This flat deck is used twice in a small indoor robot car, below and above the motors, and 10,000 are needed a year. From its centre (x sideways, y rearward, mm) it takes M3 posts at (0, -40) and (±25, 32), a caster's M3 screws at (±12, 40), M3 board posts at radius 46.5, 30° and 135° either side of the nose, a central grommet with a groove 11 across and 1.5 wide, a servo body 23 x 12.2 at (-5.75, -30.5) with M2 screws 28.3 apart in x, and at x = ±22.5 upright brackets 1.5 thick, each with two 5 mm tabs whose outer edges lie at y = -12 and 4 at the shoulders, whose sides each lean in by 0.4 mm toward the tips, and which push with 8.5 N along y. Tyres 60 across turn about y = -24.5, 11.5 above or below the deck, with inner faces at x = ±45.15; pupils handle the deck and add their own parts.

The grommet's groove sets the sheet at 1.5 mm. I choose aluminium 5052-H32, which anodises well and takes the tabs' push: they touch only the slots' round corners, where 8.5 N beds them in until about 0.05 mm² bears at the yield of some 190 MPa, and the slots' flat ends stop them after 0.2 mm at most.

With 46 openings in each of 10,000 pieces, a progressive die beats cutting them one by one. Tumbling then takes the burrs off for the pupils' fingers.

- **Outline:** a 100 mm circle leaves 1.9 mm outside the 3.2 mm rim holes. Flats 85 mm apart clear the tyres by 2.65 mm; the full circle would hit them.
- **Bracket slots:** 1.6 x 5.8 mm with 0.5 mm corners. The tabs enter freely and wedge at the outer ends.
- **Servo window:** 23.5 x 12.4 mm with 0.5 mm corners, and a 2.2 mm hole at each end. Holes of 2 mm would leave an M2 screw no play. Corners of 0.8 mm, as in the spare windows, would catch a square-cornered body by 0.09 mm; these clear it by 0.03 mm. Only 1.3 mm of sheet stays between each hole and the window, so the die punches them at separate stations.
- **Front board posts:** they stand in curved slots, which also serve add-ons.
- **Spare holes, slots and windows:** they fill the free areas for the pupils' own parts.

CAD program (build123d, mm):

```python
"""Chassis plate."""

import math
from build123d import *

SIDES = {"left": 1, "right": -1}
DECK_R = 50
DECK_W = 85
PLATE_T = 1.5
AXLE_Y = -24.5
M3_HOLE, CABLE_HOLE, RIM_R = 3.2, 11, 46.5
RIM_HOLE_ANGLES = (0, 45, 135, 180, 225, 315)  # from the nose
PLATE_SLOT_ANGLES = (9.5, 33)
SERVO_AT, SERVO_WINDOW, SERVO_WINDOW_R, SERVO_PITCH, SERVO_HOLE = (-5.75, -30.5), (23.5, 12.4), 0.5, 28.3, 2.2  # for an SG90 micro servo, which the kit leaves out
POST_AT = [(0, -40), (25, 32), (-25, 32)]
PLATE_HOLES = {M3_HOLE: [(33, 12.5), (33, -12.5), (38, -4), (20.4, -20)], 2.5: [(26.6, 16.5), (23.3, 8.8), (8.6, -19.8)], 2: [(15.3, 0)]}  # spare, on both sides
PLATE_SLOTS = [(0, -17.5, 9), (10.4, -13, 8.5), (-10.4, -13, 8.5), (27, -0.5, 7.5), (-27, -0.5, 7.5)]  # x, y, length
PLATE_SLOT_W, SIDE_WINDOW_AT, SIDE_WINDOW, WINDOW_R = 2.2, (19, 15.5), (8.5, 5), 0.8
BRACKET_X = 22.5
TAB_SLOT, TAB_SLOT_PITCH, TAB_SLOT_R = (1.6, 5.8), 10.6, 0.5
BOLT_X = 20.5
BRACKET_Y = AXLE_Y + BOLT_X
CASTER_Y = 40
CASTER_PITCH = 24


def on_rim(angle):
    return RIM_R * math.sin(math.radians(angle)), -RIM_R * math.cos(math.radians(angle))


def row(ways, pitch):
    return [(k - (ways - 1) / 2) * pitch for k in range(ways)]


def both_sides(points):
    return [(side * x, y) for x, y in points for side in SIDES.values()]


def rim_slots(angles):
    """First and last angle of the four curved slots."""
    first, last = angles
    return [(first, last), (-last, -first), (180 - last, 180 - first), (180 + first, 180 + last)]


TAB_SLOT_AT = [(-BRACKET_X, BRACKET_Y + y) for y in row(2, TAB_SLOT_PITCH)]
CASTER_HOLE_AT = [(x, CASTER_Y) for x in row(2, CASTER_PITCH)]


def deck_outline(slot_angles):
    """Outline with the centre hole, rim holes, curved slots and servo openings."""
    with BuildSketch() as deck:
        Circle(DECK_R)
        Rectangle(DECK_W, 2 * DECK_R + 2, mode=Mode.INTERSECT)
        fillet(deck.vertices().filter_by(lambda v: abs(v.Y) > 1), 1)
        Circle(CABLE_HOLE / 2, mode=Mode.SUBTRACT)
        with Locations(*map(on_rim, RIM_HOLE_ANGLES)):
            Circle(M3_HOLE / 2, mode=Mode.SUBTRACT)
        for first, last in rim_slots(slot_angles):
            SlotArc(Edge.make_three_point_arc(on_rim(first), on_rim((first + last) / 2), on_rim(last)), M3_HOLE, mode=Mode.SUBTRACT)
        with Locations(SERVO_AT):
            RectangleRounded(*SERVO_WINDOW, SERVO_WINDOW_R, mode=Mode.SUBTRACT)
            with GridLocations(SERVO_PITCH, 0, 2, 1):
                Circle(SERVO_HOLE / 2, mode=Mode.SUBTRACT)
    return deck.sketch


with BuildPart() as plate:
    with BuildSketch():
        add(deck_outline(PLATE_SLOT_ANGLES))
        with Locations(*both_sides(TAB_SLOT_AT)):
            RectangleRounded(*TAB_SLOT, TAB_SLOT_R, mode=Mode.SUBTRACT)
        with Locations(*POST_AT, *CASTER_HOLE_AT):
            Circle(M3_HOLE / 2, mode=Mode.SUBTRACT)
        for d, places in PLATE_HOLES.items():
            with Locations(*both_sides(places)):
                Circle(d / 2, mode=Mode.SUBTRACT)
        for x, y, length in PLATE_SLOTS:
            with Locations((x, y)):
                SlotOverall(length, PLATE_SLOT_W, rotation=90, mode=Mode.SUBTRACT)
        with Locations(*both_sides([SIDE_WINDOW_AT])):
            RectangleRounded(*SIDE_WINDOW, WINDOW_R, mode=Mode.SUBTRACT)
    extrude(amount=PLATE_T)

result = plate.part
```
